- A free roller in a toy's disc launcher. A powered roller on the other side grips each foam disc and throws it; this one backs the disc up.
- Disc: 40 across, 4 thick, 0.3 g. It should be squeezed by 1 to 2 mm as it passes.
- Powered roller: 22 across, its axis 55.3 from this one's.
- Pin: a moulded peg, 3.85 across at its lower tip, widening to 4.1 at the roof.
- Height between deck and roof: 5.2 mm.
- Rim speed up to 13 m/s for an instant, from rest, with every shot.
- No grease may reach the foam.
- 100,000 a year.

The squeeze sets the diameter. At 12 mm the gap is 55.3 − 11 − 6 = 38.3 mm, so a 40 mm disc is pinched by 1.7 mm.

Each shot must spin it up from rest, so it should be light: a rim about 1.4 mm thick and a thin hub joined by a 1.6 mm web, open on one side. This also keeps the walls even enough to mould round.

It runs dry on a plastic peg, which calls for acetal. The bore is 4.25 mm, loose enough for the peg's thick upper end. At 4.6 mm tall it covers nearly the whole edge of the disc and keeps 0.6 mm of play between deck and roof.

The tool parts at the closed face. The rim loses only 0.1 mm in diameter over its height, so the disc meets an almost straight wall.

CAD program (build123d, mm):

```python
"""Idler."""

import math
from build123d import *

THIN = 1.6
PLAY = 0.25
FIT = 0.1
PEG_D = 4
WAYS = {s + a: Vector(*(float(s + "1") * (a == b) for b in "XYZ")) for s in "+-" for a in "XYZ"}


def spot(axis, at, level):
    place = list(at[:2])
    place.insert("XYZ".index(axis), level)
    return Vector(*place)


def polar(r, angle, at=(0, 0)):
    return at[0] + r * math.cos(math.radians(angle)), at[1] + r * math.sin(math.radians(angle))


def turned(axis, at, *profile):
    """A profile of (diameter, level) revolved about the axis."""
    out = spot(axis, polar(0.5, 50), 0)
    face = Face(Wire.make_polygon([spot(axis, at, level) + out * d for d, level in profile]))
    return Solid.revolve(face, 360, Axis(spot(axis, at, 0), WAYS["+" + axis]))


GATE = 5.2
IDLER_D = 12
d = IDLER_D
width = GATE - 0.6
bore = PEG_D + PLAY
hub = 6.4

with BuildPart() as wheel_:
    add(turned("Z", (0, 0), (bore, 0), (d, 0), (d - FIT, width), (d - 2.8, width), (d - 3, THIN), (hub + 0.2, THIN), (hub, width), (bore, width)))

result = wheel_.part
```
